Under a placing head, four toothed belts turn the spindles; this cover keeps fingers out and catches belt dust before it falls on wet circuit boards. Take the underside of the head's block as height zero and the spindle row as the line to measure from. Spindles stand 20 and 60 mm either side of the middle. Their pulleys are 37 mm across, on sleeves that hang 17.1 mm down; the motor pulleys turn 38.3 mm behind the row. The spindle ends are 10 mm thick, 11.2 mm at a rubber ring, reach 67 mm down with nozzles off, and travel 40 mm further. The block's front face is 21 mm before the row, with M3 threads 40 mm either side of the middle, 8 mm up. A lamp begins 93 mm to the right. The head accelerates at 10 m/s². Make 300 a year.

A shallow pan does both jobs, and one folded sheet makes it without a tool. It is 1.21 mm DC01, laser-cut, folded on four sides and powder-coated. It weighs about 0.22 kg, so the head's acceleration adds only 2.2 N.

The floor's underside is 21 mm down, which leaves 2.7 mm under the spinning parts. The pan is 172 mm wide, 7 mm short of the lamp, and reaches 56 mm behind the row. Its side and rear walls stop 2 mm below the block, so it cannot rattle against it.

The front wall runs on up the block's face and takes both screws, so they are reached from the front; the guard then drops clear of the spindles. Four 12.5 mm holes clear the spindle ends by 1.25 mm all round and pass their rubber rings, once the nozzles are out. The corners stay open by about 2 mm, which saves welding.

CAD program (OpenSCAD, mm):

```openscad
// Belt guard. A pan under the rotation belts.
//
// Heights count from the ground under the machine: the block's underside is z = 1022. The spindle row is y = 0, and -y is the front.

$fn = 96;
eps = 0.01;

THIN = 1.21;
CLEAR_3 = 3.4;
SPINDLES = [-60, -20, 20, 60];
BLOCK_Z = [1022, 1062];
BLOCK_FRONT = -21;
BELT_GUARD = [86, 56, 1001];  // half width, back, underside
BELT_GUARD_SCREWS = [for (x = [-40, 40]) [x, BLOCK_FRONT, 1030]];
HOLDER_D = 10;

half = BELT_GUARD[0];
back = BELT_GUARD[1];
under = BELT_GUARD[2];
front = BLOCK_FRONT - THIN;
rim = BLOCK_Z[0] - 2;
edge = 2 * THIN + 0.6;

function arc(centre, r, from, to, steps = $fn / 4) =
    [for (k = [0:steps])
        let (a = from + (to - from) * k / steps)
        centre + r * [cos(a), sin(a)]];

// Section of a bent sheet with two upright walls; the inside radii are one thickness.
module channel(left, right, left_top, right_top, t = THIN) {
    left_bend = [left + 2 * t, under + 2 * t];
    right_bend = [right - 2 * t, under + 2 * t];
    polygon(concat(
        [[left, left_top]],
        arc(left_bend, 2 * t, 180, 270),
        arc(right_bend, 2 * t, 270, 360),
        [[right, right_top], [right - t, right_top]],
        arc(right_bend, t, 360, 270),
        arc(left_bend, t, 270, 180),
        [[left + t, left_top]]
    ));
}

difference() {
    union() {
        // floor with the front and back walls
        rotate([90, 0, 90])
            linear_extrude(2 * (half - edge), center = true)
                channel(front, back, BELT_GUARD_SCREWS[0][2] + 6, rim);

        // floor with the side walls
        translate([0, back - edge, 0])
            rotate([90, 0, 0])
                linear_extrude(back - front - 2 * edge)
                    channel(-half, half, rim, rim);
    }

    // spindle holders
    for (x = SPINDLES)
        translate([x, 0, under - eps])
            cylinder(d = HOLDER_D + 2.5, h = THIN + 2 * eps);

    // screws into the block
    for (p = BELT_GUARD_SCREWS)
        translate(p + [0, eps, 0])
            rotate([90, 0, 0])
                cylinder(d = CLEAR_3, h = THIN + 2 * eps);
}
```
